A sleeved cable bundle leaves a robot's turret and hangs in a loop to the moving arm. It must be held where it leaves, so that the loop's movement doesn't reach the cables behind.

- Seat: a flat, level face with two M5 threads 14 mm apart, in line with the bundle's direction. The face ends 13 mm beyond the outer thread.
- The bundle is 38 mm across and leaves outward, 30° below level.
- Cable ties 4.4 mm wide and 1.2 mm thick hold it at two places 12 mm apart.
- Load: 37 N in any direction, the whole harness at 3 g.
- The bundle must not meet a sharp edge. Splashes and dust.
- Yearly number: 3,000.

A strip of 3 mm DC01 with one bend does this job. It is laser cut, folded, tumbled to round its edges for the sleeve, and powder coated against splashes.

The strip is 30 mm wide. Its flat part takes two M5 screws in 5.5 mm holes, and the bend starts 14 mm from the outer one, just past the edge of the seat. The leg then slopes 30° down and runs 30 mm, so the bundle lies along it without a kink.

Each tie passes through a pair of 5 mm holes, 17 mm apart. That is less than the bundle's width, so the tie wraps round it and pulls it onto the leg. Two ties stop the bundle from swivelling.

With 37 N on the bundle's centre at the far tie, about 46 mm from the outer screw, the moment is 1.7 N·m. Across that screw hole the stress is 1,700 / 37 mm³ = 46 MPa, low for this steel.

The model, in build123d:

```python
"""Loop tie bracket."""

import math
from collections import namedtuple
from build123d import *

Sheet = namedtuple("Sheet", "thickness corners holes windows flanges", defaults=((), (), ()))
Flange = namedtuple("Flange", "edge angle length holes", defaults=((),))  # holes: along the edge, out from the bend, diameter


def grid(us, vs):
    return [(u, v) for u in us for v in vs]


def oblong(u0, u1, v0, v1, radius=0):
    return [(u0, v0, radius), (u1, v0, radius), (u1, v1, radius), (u0, v1, radius)]


def sized(points, d):
    return [(*at, d) for at in points]


def tie_holes(bundle, places):
    """A pair of holes for each tie that straps a bundle to a flange."""
    return [(along + side * (bundle * math.tan(math.pi / 8) + TIE[1]) / 2, out, 5) for along, out in places for side in (-1, 1)]


PLAN = Plane.XY
FLANK = Plane.XZ
CLEAR = {3: 3.4, 4: 4.5, 5: 5.5, 6: 6.6, 8: 9, 10: 11, 16: 18}
TIE = (4.4, 1.2)
SLEEVE = 38
LOOP_TIE_HOLES = [(14, 0), (28, 0)]
LOOP_TIES = grid([15], (10, 22))
LOOP_BRACKET = Sheet(3, [(0, -15, 0), (36, -15, 3), (36, 15, 3), (0, 15, 0)], sized(LOOP_TIE_HOLES, CLEAR[5]), (), [Flange(3, -30, 30, tie_holes(SLEEVE, LOOP_TIES))])


def corner_arcs(corners):
    """Start, middle and end of the arc at each corner; one point three times at a sharp one."""
    arcs = []
    for before, (u, v, r), after in zip(corners[-1:] + corners[:-1], corners, corners[1:] + corners[:1]):
        tip = Vector(u, v)
        a, b = (Vector(*before[:2]) - tip).normalized(), (Vector(*after[:2]) - tip).normalized()
        half = math.radians(a.get_angle(b)) / 2
        arcs.append((tip + a * (r / math.tan(half)), tip + (a + b).normalized() * (r / math.sin(half) - r), tip + b * (r / math.tan(half))) if r else (tip, tip, tip))
    return arcs


def shape(corners, plane=PLAN, level=0.0):
    """The sketch of an outline at a level of a plane."""
    arcs = corner_arcs(corners)
    with BuildSketch(plane.offset(level)) as sketch:
        with BuildLine():
            for (start, middle, end), following in zip(arcs, arcs[1:] + arcs[:1]):
                if start != end:
                    ThreePointArc(start, middle, end)
                if end != following[0]:
                    Line(end, following[0])
        make_face()
    return sketch.sketch


def slab(corners, start, end, plane=PLAN, mode=Mode.ADD):
    extrude(shape(corners, plane, start), end - start, dir=plane.z_dir, mode=mode)


def rods(points, d, start, end, plane=PLAN, mode=Mode.ADD):
    with Locations(*[plane.location * Pos(*at, (start + end) / 2) for at in points]):
        Cylinder(d / 2, abs(end - start), mode=mode)


def holes(points, d, start, end, plane=PLAN):
    rods(points, d, start, end, plane, Mode.SUBTRACT)


def bend(sheet, flange):
    """A flange's width, the plane at its root, the axis of its bend, and the plane of its leg."""
    start, end = (Vector(*sheet.corners[k % len(sheet.corners)][:2]) for k in (flange.edge, flange.edge + 1))
    root, centre = Plane(origin=start, x_dir=end - start, z_dir=(0, 0, 1)), sheet.thickness * (2 if flange.angle > 0 else -1)
    leg = Plane(root.location * Pos(0, 0, centre) * Rot(-flange.angle, 0, 0) * Pos(0, 0, -centre))
    return (end - start).length, root, Axis(start + Vector(0, 0, centre), (start - end) * flange.angle), leg


sheet = LOOP_BRACKET

t = sheet.thickness
with BuildPart() as piece:
    slab(sheet.corners, 0, t)
    for window in sheet.windows:
        slab(window, 0, t, mode=Mode.SUBTRACT)
    for d in sorted({hole[2] for hole in sheet.holes}):
        holes([hole[:2] for hole in sheet.holes if hole[2] == d], d, 0, t)
    for flange in sheet.flanges:
        width, root, hinge, leg = bend(sheet, flange)
        revolve(shape(oblong(0, width, 0, t), Plane(root.location * FLANK.location)), hinge, abs(flange.angle))
        slab([(0, -flange.length, 3), (width, -flange.length, 3), (width, 0, 0), (0, 0, 0)], 0, t, leg)
        for along, out, d in flange.holes:
            holes([(along, -out)], d, 0, t, leg)

result = piece.part
```
